When the latch of a server's drive tray lets go, this spring has to swing the front lever out by itself, with at least 10 N mm still left at 45 degrees open. It sits round the lever's 3 mm pivot pin, in a cradle of 5.7 mm bore, with 8 mm of height between the lever's two flanges. The lever offers a rib 12.2 mm to the left of the pin's axis, to be pushed forward at 2.65 mm ahead of the axis; the tray's front offers a wall 2.65 mm to the right of the axis, running straight back from 8.6 to more than 13 mm behind it. It stays wound for years in a server's warm air and works 500 times. The yearly need is 200,000.

A torsion coil fits round the pin and needs no room of its own. I coil it from 0.7 stainless spring wire, type 302, for a mean diameter of 4.6 when fitted: 5.3 outside for the 5.7 cradle and 3.9 inside for the 3 mm pin. The index is 6.6, easy to coil.

With 8.25 turns the rate is 190,000 x 0.7⁴/(10.8 x 4.6 x 8.25) = 111 N mm a turn. Fitting winds it up by a quarter turn, so it gives 28 N mm with the lever shut and 14 with it 45 degrees open. The bending stress at 28 N mm is about 830 MPa before the coil's curvature is counted, moderate for hard spring wire that stays wound.

The turns have a pitch of 0.8, a 0.1 gap, so they don't rub, and the coil is 7.3 high. Two straight legs, 13 long, leave it at right angles when the lever is shut: one to the left under the lever's rib, one back along the wall. Neither needs a hook.

The model shows the spring fitted, with the quarter turn already wound up. It must be coiled to its free shape instead: 8 turns at a mean diameter of 4.74, which at 5.44 outside still enters the cradle, with the legs pointing opposite ways, 180 degrees apart. Coiled as drawn, it would not push the lever at all.

The model, in CadQuery:

```python
"""Lever spring, drawn as fitted with the lever shut: wound up a quarter turn from its free shape of 8 turns."""

import cadquery as cq

WIRE_D = 0.7
COIL_R = 2.3
COIL_PITCH = 0.8
COIL_TURNS = 8.25
LEG_L = 13
COIL_Z = COIL_TURNS * COIL_PITCH / 2

start = (0, COIL_R, -COIL_Z)
coil = cq.Wire.makeHelix(
    COIL_PITCH, 2 * COIL_Z, COIL_R, center=cq.Vector(0, 0, -COIL_Z), lefthand=True
).rotate(cq.Vector(0, 0, 0), cq.Vector(0, 0, 1), 90)

spring = (
    cq.Workplane("YZ", origin=start)
    .circle(WIRE_D / 2)
    .sweep(cq.Workplane(obj=coil), isFrenet=True)
)
for end in spring.faces("%PLANE").vals():
    leg = cq.Solid.extrudeLinear(end, end.normalAt() * LEG_L)
    spring = spring.union(cq.Workplane(obj=leg))

result = spring
```
